Operators pull this grip to unlock a valve, then push it sideways to turn the valve, often with wet hands. It sits on the end of a steel rod.

Positions are from the grip's centre, along the rod:
- It is fixed for good to a brass insert, 12 mm across, from 14 mm below the centre to 7 mm above, with a waist 10.5 mm across and 3 mm wide, 3.5 mm below the centre. It is knurled on both sides of the waist.
- The rod's 10 mm shoulder tightens on the insert's lower end, which must stay clear.
- Pull 16 to 24 N, away from the rod; sideways push up to 87 N.
- The line may carry water at 95 °C, and the grip should not feel hot.
- Hosed down daily.
- 5,000 a year.

Phenolic carries little heat to the hand and can be compression moulded straight round the insert, where it fills the waist, which holds against the pull, and the knurls, which hold against turning as the grip is tightened on the rod.

A 31 mm ball gives the same hold whichever way the handle points. It is cut flat 13 mm below the centre, so the insert stands 1 mm proud for the rod's shoulder. At least 6 mm of resin surrounds the insert's upper end.

For the pull, fingers need something behind the widest part. A band 5 mm wide with 64 small ribs lies on the rod's side of the equator. At its lower edge it stands about 0.4 mm proud of the ball, and the ribs about 0.9 mm.

The mould parts at the equator. The ribs run along the rod, and band and ribs taper by 0.1 mm a side toward it, so the knob draws straight out without slides.

The model, in CadQuery:

```python
"""Knob. Rod along Z, entering from below."""

import cadquery as cq

KNOB_D = 31
BAND_D, BAND_WIDTH = 30.4, 5  # on the rod's side of the equator
BAND_DRAFT = 0.1  # a side, over its width
RIBS, RIB_D = 64, 1
KNOB_FLAT = 13
INSERT_D, INSERT_LENGTH, INSERT_MOUTH = 12, 21, 14
INSERT_WAIST, WAIST_WIDTH = 10.5, 3

band = cq.Solid.makeCone(
    BAND_D / 2 - BAND_DRAFT, BAND_D / 2, BAND_WIDTH, pnt=cq.Vector(0, 0, -BAND_WIDTH)
)
rib = cq.Solid.makeCone(
    RIB_D / 2 - BAND_DRAFT, RIB_D / 2, BAND_WIDTH, pnt=cq.Vector(0, 0, -BAND_WIDTH)
)
ribs = (
    cq.Workplane("XY")
    .polarArray(BAND_D / 2, 0, 360, RIBS)
    .eachpoint(lambda loc: rib.moved(loc))
)

# Room of the insert
room = (
    cq.Workplane("XZ", origin=(0, 0, -INSERT_MOUTH))
    .polyline(
        [
            (0, 0),
            (INSERT_D / 2, 0),
            (INSERT_D / 2, (INSERT_LENGTH - WAIST_WIDTH) / 2),
            (INSERT_WAIST / 2, (INSERT_LENGTH - WAIST_WIDTH) / 2),
            (INSERT_WAIST / 2, (INSERT_LENGTH + WAIST_WIDTH) / 2),
            (INSERT_D / 2, (INSERT_LENGTH + WAIST_WIDTH) / 2),
            (INSERT_D / 2, INSERT_LENGTH),
            (0, INSERT_LENGTH),
        ]
    )
    .close()
    .revolve(360, (0, 0, 0), (0, 1, 0))
)

result = (
    cq.Workplane("XY")
    .sphere(KNOB_D / 2)
    .workplane(offset=-KNOB_FLAT)
    .split(keepTop=True)
    .union(cq.Workplane(obj=band))
    .union(ribs)
    .cut(room)
)
```
